A lifter is steered by a cross handlebar on two arms. Where each arm meets it, the bar is drilled through for a thumb button's rod, and needs strengthening there.
- Datum: the crossing of the bar's and the arm's axes.
- Handlebar: stainless tube, 26.9 outside, with a 9 mm hole fore and aft.
- Arm side: a 33.7 tube, its end notched to a 33.7 cylinder, is welded on squarely.
- Button: an 8 mm rod with a 10 mm rubber cap, whose rear edge when pressed goes about 3 mm below a 33.7 surface.
- Rubber grips start 40 outward of the arm's axis.
- Load: 100 N at the grip's middle, 100 from the arm's axis, in any direction.
- Bare hands, wet; 600 a year.

A sleeve over the bar restores what the drilling takes away and gives the arm thicker metal to weld to. It is 304 tube, turned to 33.7 outside to match the notch, and bored 27.2, which slides over the bar with 0.15 mm a side. The wall is 3.25 mm.

A 12 mm hole goes straight through. It clears the 10 mm cap by 1 mm all round, so the button can sink in without rubbing. A fore-and-aft pull puts that hole in the most stressed fibres: 100 N x 100 mm is 10 N m, and the sleeve alone has about 1,100 mm3 left there, so 9 MPa.

At 66 long it reaches 33 mm each way, which stops 7 mm short of the grip. A TIG fillet round each end fixes it to the bar, with the holes of both in line; without it the bar would slide and turn in the sleeve. The end rims are chamfered 0.5 for bare hands. So is the front rim of the 12 mm hole, which would otherwise be sharp just where the thumb presses. The rear rim, hidden inside the arm's tube, gets the same chamfer, so that the sleeve fits either way round.

CAD program (FreeCAD, mm):

```python
"""Tee run."""

import FreeCAD as App
import Part
from FreeCAD import Vector

EDGE = 0.5  # chamfer of turned pieces
PIPE_HOLE = 27.2
TEE_D = 33.7
TEE_L = 66
TEE_PUSH_HOLE = 12
Y = Vector(0, 1, 0)


def end_rims(shape):
    """The round edges at both ends of a turned piece."""
    rims = [e for e in shape.Edges if isinstance(e.Curve, Part.Circle)]
    heights = [e.CenterOfMass.z for e in rims]
    ends = (min(heights), max(heights))
    return [e for e in rims if min(abs(e.CenterOfMass.z - z) for z in ends) < 1e-4]


base = Vector(0, 0, -TEE_L / 2)
run = Part.makeCylinder(TEE_D / 2, TEE_L, base)
run = run.cut(Part.makeCylinder(PIPE_HOLE / 2, TEE_L, base))
run = run.makeChamfer(EDGE, end_rims(run))
run = run.cut(Part.makeCylinder(TEE_PUSH_HOLE / 2, 2 * TEE_D, Vector(0, -TEE_D, 0), Y))
outside = max(run.Faces, key=lambda face: face.Area)
hole_rims = [e for e in outside.Edges if not isinstance(e.Curve, (Part.Circle, Part.Line))]
run = run.makeChamfer(EDGE, hole_rims)  # for the thumb; on both sides, so that the sleeve fits either way round

result = run
Part.show(result)
```
